A walking robot's body has two upright side walls, 60 mm apart inside. This panel ties them together; three sit on top and one underneath, so eight are made a year.

Requirements, in mm from the centre of the panel's outer face, with y along the body:
- Two M2.5 screws a side come in through the walls, with heads 4.5 in diameter.
- On some panels a leg's flange, 22 in diameter, covers the wall's outside at y = +13, 11 below the panel's face. Screw heads must clear it.
- A circuit board, 55 × 60, hangs 10 below on M2.5 screws in a 48 × 50 rectangle. On another panel the same four points hold a 0.4 kg payload above.
- Four cords are tied to the lower panel in two pairs, each with a tie 2.5 wide.
- Panels repeat every 77 along the body.

A folded channel gives both the flat deck and the flanges that the walls screw to. It is 1.5 mm 5052-H32, laser-cut and bent, 61 mm long.

Sheet this thin holds no useful thread, so it gets clinch nuts. Their centres lie 6.2 mm below the face, clear of the bend, and 5 mm from the flange's edge, which makes the flange 11.2 mm deep.

The side screws sit at y = 0 and −19. A symmetrical one at +19 would be only 6 mm along from the leg flange's centre, and so underneath it.

Four 4.2 mm holes on the 48 × 50 rectangle take clinched standoffs. At x = ±24 they end short of the bend, which starts at 27. The holes near the bends are drilled after folding, so that they stay round. Pairs of 3.2 mm holes, 10 mm apart, pass the cable tie. The middle has a 20 × 41 mm window.

CAD program (CadQuery, mm):

```python
"""Spine panel."""

import cadquery as cq

THIN = 1.5
CLEAR_M3 = 3.2
EDGE_RADIUS = 1
CLINCH_HOLE, CLINCH_DROP = 4.2, 6.2  # M2.5 clinch nuts carry the threads in thin sheet, clear of a channel's bend
CLINCH_EDGE = 5  # from a clinch nut's centre to the sheet's edge; its maker asks for 4.8
CHANNEL_DEPTH = CLINCH_DROP + CLINCH_EDGE
PANEL_WIDTH = 60
PANEL_LENGTH = 61
WINDOW_WIDTH, WINDOW_LENGTH, WINDOW_HOLES = 20, 41, (10, 51)
CORNER_HOLES = (48, 50)  # drawn in clear of the bends
FLANGE_PITCH = 19
FLANGE_SCREWS = (-FLANGE_PITCH, 0)


def channel(width, length):
    """Bent channel, its web's top at z = 0 and its flanges down."""
    inside = (
        cq.Workplane("XY", origin=(0, 0, -THIN))
        .rect(width - 2 * THIN, length)
        .extrude(THIN - CHANNEL_DEPTH)
        .edges("|Y and >Z")
        .fillet(THIN)
    )
    return (
        cq.Workplane("XY")
        .rect(width, length)
        .extrude(-CHANNEL_DEPTH)
        .edges("|Y and >Z")
        .fillet(2 * THIN)
        .cut(inside)
    )


window = (
    cq.Workplane("XY")
    .rect(WINDOW_WIDTH, WINDOW_LENGTH)
    .extrude(-THIN)
    .edges("|Z")
    .fillet(EDGE_RADIUS)
)

panel = (
    channel(PANEL_WIDTH, PANEL_LENGTH)
    .cut(window)
    .copyWorkplane(cq.Workplane("XY"))
    .rarray(*WINDOW_HOLES, 2, 2)
    .circle(CLEAR_M3 / 2)
    .cutBlind(-THIN)
    .copyWorkplane(cq.Workplane("XY"))
    .rarray(*CORNER_HOLES, 2, 2)
    .circle(CLINCH_HOLE / 2)
    .cutBlind(-THIN)
)

flange_holes = (
    cq.Workplane("YZ")
    .pushPoints([(y, -CLINCH_DROP) for y in FLANGE_SCREWS])
    .circle(CLINCH_HOLE / 2)
    .extrude(PANEL_WIDTH / 2, both=True)
)

result = panel.cut(flange_holes)
```
